An energy chain runs beside the base module of a gantry robot. Its lower run needs something to lie on, and its fixed end something to hold it. x runs along the module from its motor housing, heights from the customer's frame.

- Module side: flat, with a T-slot for M4 nuts at height 22.
- Chain: 61 mm wide, 26 high, its middle 40 mm from the module's side and its underside at height 5.2.
- The lower run starts at x −71 when the axis is home, and is laid down or lifted as the axis moves.
- Fixed end link: 70 mm wide, middle at x 251.5, with two M5 threads 60 apart, reached from below.
- Chain and leads weigh less than 10 N.
- The frame beneath may not be touched.
- Yearly need: 120.

With less than 10 N to carry, thin sheet will do. I cut DC01 of 1.21 mm by laser, bend it twice to a channel and zinc plate it.

The inner wall is 24 mm high, which takes it over the T-slot at height 22, where three M4 screws hold it. The floor's outside lies 4 mm above the frame, so its top meets the chain at 5.2 mm, and the 2.75 mm button heads under the end link still clear the frame by 1.25 mm.

Between the walls there are 77.6 mm. The 70 mm end link goes in with 3.8 mm a side, and the 61 mm chain can't wander far. The outer wall is 13 mm, half the chain's height: enough to guide it as it is laid down.

The tray is 385 mm long, from 40 mm before the home bend to just past the end link.

The model, in FreeCAD:

```python
"""X chain tray. Bears and guides the lower run of an energy chain over the whole stroke, and holds its fixed end

y runs across from the module's middle, so the module's side lies at y = 55; z is the height above the customer's frame.
"""

import math

import FreeCAD as App
import Part
from FreeCAD import Vector

CLEAR = {4: 4.5, 5: 5.5}  # ISO 273 medium
THIN = 1.21
T_SLOT = dict(z=22)


class Wide:
    """The 110 mm section of X, Y and the support."""
    half = 55


X = Wide()
CHAIN_RUNS, CHAIN_END = (6, 310), (25, 10)  # upper and lower run at home; length of an end link, and its walls
X.chain, X.chain_at = 50, (-71, 95)  # inner width; middle of the bend at home, beside the driven module
TRAY, TRAY_WALL, TRAY_ROOM = (-40, 345), 13, 5  # along a chain from its bend; the outer wall; beside the end link
X_TRAY, X_TRAY_SCREWS = (4, 28), (20, 120, 220)  # its underside and the top of its inner wall; in the T-slot
DOWN = Vector(0, 0, -1)
FAR = Vector(1, 0, 0)
OTHER = Vector(0, -1, 0)


def grid(xs, ys, zs):
    """Every point of the given x, y and z, each one number or several."""
    xs, ys, zs = (v if isinstance(v, (tuple, list)) else (v,) for v in (xs, ys, zs))
    return [Vector(x, y, z) for x in xs for y in ys for z in zs]


def both(half, middle=0):
    return (middle - half, middle + half)


def link_screws(a, middle=0):
    """Across an end link of an energy chain."""
    return both((a.chain + CHAIN_END[1]) / 2, middle)


def tray_link_screws(a, z):
    return grid(a.chain_at[0] + CHAIN_RUNS[1] + CHAIN_END[0] / 2, link_screws(a, a.chain_at[1]), z)


def drilled(shape, points, way, d, depth):
    """Holes in the face that looks toward way."""
    return shape.cut([Part.makeCylinder(d / 2, depth, p, way * -1) for p in points])


def folded_section(x, line, t, radius):
    """Sheet bent at right angles: `line` runs along one of its faces, and the metal lies to the left.

    Every bend turns left.
    """
    line = [Vector(x, y, z) for y, z in line]
    lefts = [FAR.cross((b - a).normalize()) * t for a, b in zip(line, line[1:])]
    other = [p + before + after for p, before, after in zip(line, [Vector(), *lefts], [*lefts, Vector()])]
    corners = [*line, *reversed(other)]
    bends = len(line) - 2
    radii = [0, *[radius + t] * bends, 0, 0, *[radius] * bends, 0]

    rounds = []  # start, middle and end of the arc at each corner
    for i, (p, r) in enumerate(zip(corners, radii)):
        u = (corners[i - 1] - p).normalize() * r
        v = (corners[(i + 1) % len(corners)] - p).normalize() * r
        rounds.append((p + u, p + (u + v) * (1 - math.sqrt(0.5)), p + v))

    edges = []
    for r, arc, following in zip(radii, rounds, rounds[1:] + rounds[:1]):
        if r:
            edges.append(Part.Arc(*arc).toShape())
        edges.append(Part.LineSegment(arc[2], following[0]).toShape())
    return Part.Face(Part.Wire(edges))


def tray_line(a):
    """A tray's outside, across its chain: X hangs on the module's T-slot."""
    wall = a.chain_at[1] + a.chain / 2 + CHAIN_END[1] + TRAY_ROOM
    return [(a.half, X_TRAY[1]), (a.half, X_TRAY[0]), (wall, X_TRAY[0]), (wall, X_TRAY[0] + TRAY_WALL)]


tray = folded_section(X.chain_at[0] + TRAY[0], tray_line(X), THIN, THIN).extrude(FAR * (TRAY[1] - TRAY[0]))
tray = drilled(tray, tray_link_screws(X, X_TRAY[0]), DOWN, CLEAR[5], THIN)
tray = drilled(tray, grid(X_TRAY_SCREWS, X.half, T_SLOT["z"]), OTHER, CLEAR[4], THIN)

result = tray
Part.show(result)
```
